A friendly robot needs a face, with a camera that looks out of it unnoticed.

Datum: the middle of the head's top edge.
- The head is a box 220 mm wide. This part stands on the head's floor panel and is 195 mm high up to the top. Side panels and top are glued to its back.
- A pinhole camera sits behind it, its axis 28 mm down. The lens tapers from 4.6 to 4.0 mm and reaches 4.5 mm past this part's back face.
- The camera's holder, 42 mm square, is glued to the back round the lens.
- Two black eyes, 28 × 34 mm, and a smile are glued on the front.
- The surface must be smooth and white. No load; dry indoor air.
- One a year.

The front has to be smooth and white and take glue on both sides, with no load to carry. Paper-faced foam board does that straight from the sheet, and one piece a year is simply cut flat.

The panel is 220 × 195 mm and covers the front edges of the sides and top, so their joints stay off the face.

At 5 mm thick it lets the lens end 0.5 mm behind the front surface. There the tip does not stand out to be knocked, and the hole's edge hardly cuts into the view. A fingertip pressed on the hole can still touch the lens and smear it. The hole is 5 mm across: at least 0.2 mm clear round the lens, yet small enough to pass for a dot on the forehead.

Eyes and smile are glued on, so they need no cutouts, and the holder has unbroken board to bond to everywhere but at that one hole.

The part in build123d (millimetres):

```python
"""Head face. The origin is the middle of its back face, 97.5 mm below the head's top edge; Y points up and Z forward."""

from build123d import *

BOARD = 5
LEG_H = 630
TORSO_H = 600
NECK_H = 70
HEAD_W = 220
HEAD_H = 200
LENS_HOLE, LENS_DROP = 5, 28
TORSO_TOP = LEG_H + TORSO_H
HEAD_BASE = TORSO_TOP + NECK_H
HEAD_TOP, HEAD_FLOOR, HEAD_WALL_H = HEAD_BASE + HEAD_H, HEAD_BASE + BOARD, HEAD_H - BOARD
HEAD_Z = HEAD_FLOOR + HEAD_WALL_H / 2
LENS_Z = HEAD_TOP - LENS_DROP


def holes(points, d):
    with Locations(*points):
        Circle(d / 2, mode=Mode.SUBTRACT)


with BuildPart() as part:
    with BuildSketch():
        Rectangle(HEAD_W, HEAD_WALL_H)
        holes([(0, LENS_Z - HEAD_Z)], LENS_HOLE)
    extrude(amount=BOARD)

result = part.part
```
